When a drone's recovery parachute opens, a cord pulls aft with up to 2 kN on a button outside the fuselage, and this piece leads that pull forward into the plastic shell. Take the button's M5 screw as datum. The screw clamps the piece between the button's 10 mm foot and a post. The post's face lies 2.65 below the shell's inner surface, which curves across the fuselage with a radius of about 87 and runs nearly straight along it.

A frame that may be notched stands 15 to 21 ahead of the screw, and beyond it the shell's inside is free for 120. A bond to the shell should carry no more than 1.5 MPa. Each aircraft has two, 600 a year, in damp air from -30 to +40 °C.

A straight pull into a thin shell calls for a flat strap with a long bond. I laser-cut it from 2 mm 6061-T6 and roughen it for the adhesive.

The width comes from the shell's curve. With 2 of the 2.65 used up, 0.65 is left over the middle of the strap. The shell drops by 10² / (2 × 87) = 0.57 at 10 to either side, so a strap 20 wide just fits under it, and a gap-filling adhesive takes up the rest.

The strap is 125 long with round ends and reaches 115 ahead of the screw, 94 of that beyond the frame. Counting only 80 of it, the bond carries 2,000 / (80 × 20) = 1.25 MPa.

The eye is a 5.2 hole at the centre of the rear end's round. Beside it 14.8 × 2 mm remain, which see 68 MPa, and the screw bears with 200 MPa. The alloy yields at about 275.

The model, in build123d:

```python
"""Bridle tie. Its eye is clamped between post and button; its tail passes the rear frame, and is bonded along the shell's shoulder."""

from build123d import *

BRIDLE_TIE = (125, 20, 2)
SUB = Mode.SUBTRACT


def holes(d, *centres):
    with Locations(*centres):
        Circle(d / 2, mode=SUB)


def plate(outline, thickness):
    """A flat piece, its middle plane at z = 0."""
    with BuildPart() as flat:
        extrude(outline, amount=thickness / 2, both=True)
    return flat.part


run, width, t = BRIDLE_TIE
with BuildSketch() as outline:
    with Locations(((width - run) / 2, 0)):
        SlotOverall(run, width)
    holes(5.2, (0, 0))

result = plate(outline.sketch, t)
```
